Please design the short crossbar that carries two suction cups near the middle of a sheet lifter; 240 a year.

The bar lies across the top of an 80 mm wide steel runner and is welded to it. From the runner's centre line, one cup stands 100 mm inward and the other 205 mm outward. Each cup hangs in a guide with an M20 x 1.5 shank that comes up from below. The shank is 75 mm long above its 27 mm flange and takes a 10 mm nut on top.

The bar rises 150 mm between two fixed tubes, whose faces are 220 mm inward and 300 mm outward. When it is up, a switch 18 mm across reads the bar's top, 180 mm inward, so there must be steel there. A cup carries 165 N and can pull 610 N before it lets go.

The guide's shank sets the height. With 75 mm of thread and a 10 mm nut, a 60 mm tall tube leaves 5 mm of thread showing. I use 40 x 60 x 3 mm box tube in S235. Each guide passes through both walls, which holds it upright far better than one plate would.

The holes are 20.5 mm, a loose fit for M20, since flange and nut do the clamping. They are drilled in a jig, 305 mm apart.

The bar is 500 mm long, from 210 mm inward to 290 mm outward of the runner's centre. That leaves 10 mm to each fixed tube and puts solid steel under the whole switch face.

If the outer cup pulls with 610 N, 165 mm beyond the runner's edge, the tube sees about 11 MPa. Its open ends are broken by 0.5 mm for the hoses and hands nearby.

CAD program (CadQuery, mm):

```python
"""Cup bar. The origin is the bar's middle, 40 outward of the runner's centre line; X points outward, Z up."""

import cadquery as cq

EDGE_BREAK = 0.5  # ground off the open cut edges of large pieces before painting; small pieces are tumbled


def box_tube(w, h, wall, r):
    return {"type": "box", "w": w, "h": h, "wall": wall, "r": r}


FRAME_TUBE = box_tube(80, 100, 4, 8)
CUP_TUBE = box_tube(40, 60, 3, 5)
SIDE_X = 750
SHORT_X = 150
FRAME_HALF = FRAME_TUBE["w"] / 2
INNER_CUPS = (-615, -310, 310, 615)
CUP_FRAME_GAP = 10
CUP_BAR_LENGTH = SIDE_X - SHORT_X - 2 * (FRAME_HALF + CUP_FRAME_GAP)
GUIDE_D = 20


def bar(section, length):
    w, h, wall, r = section["w"], section["h"], section["wall"], section["r"]
    bore = cq.Workplane().box(length, w - 2 * wall, h - 2 * wall).edges("|X").fillet(r - wall)
    return cq.Workplane().box(length, w, h).edges("|X").fillet(r).cut(bore)


length = CUP_BAR_LENGTH
cups = [x - (SIDE_X + SHORT_X) / 2 for x in INNER_CUPS[2:]]

result = (
    bar(CUP_TUBE, length)
    .faces("<X or >X")
    .edges()
    .chamfer(EDGE_BREAK)
    .faces(">Z")
    .workplane(origin=(0, 0, 0))
    .pushPoints([(x, 0) for x in cups])
    .hole(GUIDE_D + 0.5)
)
```
